Under the loading apron of a roadheader, two of these close the nose from below, one for each half, and meet on the centre line. Measured from the apron's pointed tip along a plane that drops 12.8° from the deck toward the rear, each has to join a cross rib at 1025 mm, a slot wall 371 mm from the centre line from there to 1179 mm, a bow plate on the outer side from 800 mm back, and a hard lip along the front edge, which runs from the tip to a corner 800 mm back and 1400 mm out. The apron can be pressed on the rock floor with 130 kN, shared by both halves, and eight are made a year.

The belly lies behind the lip, which does the digging, so it can be plain S355 that welds easily, and needn't be wear steel. I use 19.05 mm plate because single stones will press on it between the rib and the lip.

Such a stone pushes square to the plate and bends it, and at worst it takes the whole 130 kN. S355 of this thickness yields at 345 MPa, and a plate held round its edges folds under a single load of about 2π × 345 × 19.05² / 4 = 197,000 N, even if those edges are free to turn. So between the rib and the lip the belly holds 1.5 times over, but a small stone can leave a dent. The rear edge, 154 mm behind the rib, isn't held between the slot wall and the bow plate. A stone there can fold the plate with about half as much, 98,000 N, which is less than the 130 kN. So the apron needs a second rib along this edge, of 25.4 mm plate, welded to the belly, the deck, the slot wall and the bow plate. The seam on the centre line bends too, so it has to be welded through the full thickness.

Each half is one flat plate with six corners. The inner edge follows the centre line to the rib, steps out to 371 mm, and runs back beside the slot, so the slot stays open for the conveyor. The outer edge widens from 1400 to 1455 mm along the bow plate. Two halves keep the plate's size and weight easy to handle, and the seam between them is only 1025 mm long. No bends are needed.

CAD program (build123d, mm):

```python
"""Apron belly."""

import math
from functools import cache
from build123d import *

T19 = 19.05
APRON_TIP = -2630
SLOT_HALF = 371
RIB_U = -1630
LIP = (-1850, 1400)
SHOULDER = (-1240, 1490)
BELLY_SLOPE = 12.8
BELLY_U = -1480


def on_line(line, x):
    (x0, y0), (x1, y1) = line
    return x, y0 + (y1 - y0) * (x - x0) / (x1 - x0)


def outline(*nodes):
    """A flat shape through corners (x, y), rounded corners (x, y, radius) and eyes."""
    pairs = list(zip(nodes, nodes[1:] + nodes[:1]))
    hand = 1 if sum(a[0] * b[1] - a[1] * b[0] for a, b in pairs) >= 0 else -1
    runs = []
    for a, b in pairs:
        ra, rb = (hand * node[2] if len(node) == 4 else 0 for node in (a, b))
        chord = Vector(b[0] - a[0], b[1] - a[1])
        way, k = chord.normalized(), (ra - rb) / chord.length
        normal = way * k + Vector(way.Y, -way.X) * math.sqrt(1 - k * k)
        runs.append([Vector(*a[:2]) + normal * ra, Vector(*b[:2]) + normal * rb])
    ways, arcs = [(end - start).normalized() for start, end in runs], []
    for k, node in enumerate(nodes):
        if len(node) == 3:
            back = node[2] * math.tan(math.radians(ways[k - 1].get_angle(ways[k])) / 2)
            runs[k - 1][1], runs[k][0] = runs[k - 1][1] - ways[k - 1] * back, runs[k][0] + ways[k] * back
        if len(node) > 2:
            arcs.append(Edge.make_tangent_arc(runs[k - 1][1], ways[k - 1], runs[k][0]))
    face = Face(Wire([*(Edge.make_line(*run) for run in runs), *arcs]))
    return face if face.normal_at().Z > 0 else -face


@cache
def make_apron_belly():
    stretch = lambda u: (u - APRON_TIP) / math.cos(math.radians(BELLY_SLOPE))
    with BuildPart() as p:
        extrude(outline((0, 0), (stretch(RIB_U), 0), (stretch(RIB_U), SLOT_HALF), (stretch(BELLY_U), SLOT_HALF), (stretch(BELLY_U), on_line([LIP, SHOULDER], BELLY_U)[1]), (stretch(LIP[0]), LIP[1])), T19)
    return p.part


result = make_apron_belly()
```
